A table leg made of steel tube needs its lower end closed, with a seat for a levelling foot.

- The tube is 60 x 20 mm with a 1.5 mm wall. It leans two ways and is cut level with the floor. The cut outline is 62.4 mm long and 20.3 mm wide, a parallelogram whose ends are shifted 1.5 mm sideways in opposite directions.
- The part lies on this cut and is welded to it around the edge, so it must not stand out past the tube.
- An M6 rivet nut, 9 mm across the body with a 13 mm flange, is set in its centre. This happens after the leg has been powder coated, about 0.08 mm thick.
- On an uneven floor one foot may carry 650 N, straight up.
- Legs lean left and right; one part should suit both.
- Indoors, 8,000 a year.

A rivet nut supplies the thread, so the part can be thin sheet: 2.5 mm S235, which welds to the tube. The worst bending is across the narrow way. Counting a 30 mm length less the hole, 650 x 17.3 / 4 over 20.7 x 2.5² / 6 gives 130 N/mm², below the 235 yield.

The outline follows the cut: a parallelogram 62 mm long and 20 mm wide with 3 mm corners. It stays 0.15 to 0.2 mm inside the tube's edge, which leaves a small step for the weld. Turned over, it fits a leg leaning the other way.

The hole is 9.3 mm. Two coats of 0.08 mm leave 9.14 mm, so the nut still enters without reaming.

At 8,000 a year a compound die pays. It pierces and blanks in one stroke, which keeps the hole central, and tumbling takes off the burr.

The part in OpenSCAD (millimetres):

```openscad
// End plug.

$fn = 96;

SPLAY = 10;  // degrees the leg leans along the tube's 20 mm side
LEAN = 16;   // degrees the leg leans along the tube's 60 mm side

// lies on the tube's cut end and is welded round its edge
PLUG_W = 20;
PLUG_L = 62;
PLUG_T = 2.5;
PLUG_R = 3;
NUT_HOLE = 9.3;
PLUG_SKEW = PLUG_L / 2 * sin(LEAN) * tan(SPLAY);
PLUG_CORNERS = [
    for (c = [[-1, -1], [1, -1], [1, 1], [-1, 1]])
        [c[0] * PLUG_W / 2 - c[1] * PLUG_SKEW, c[1] * PLUG_L / 2]
];

module end_plug() {
    linear_extrude(height = PLUG_T, center = true)
        difference() {
            offset(r = PLUG_R)
                offset(delta = -PLUG_R)
                    polygon(PLUG_CORNERS);
            circle(d = NUT_HOLE);
        }
}

end_plug();
```
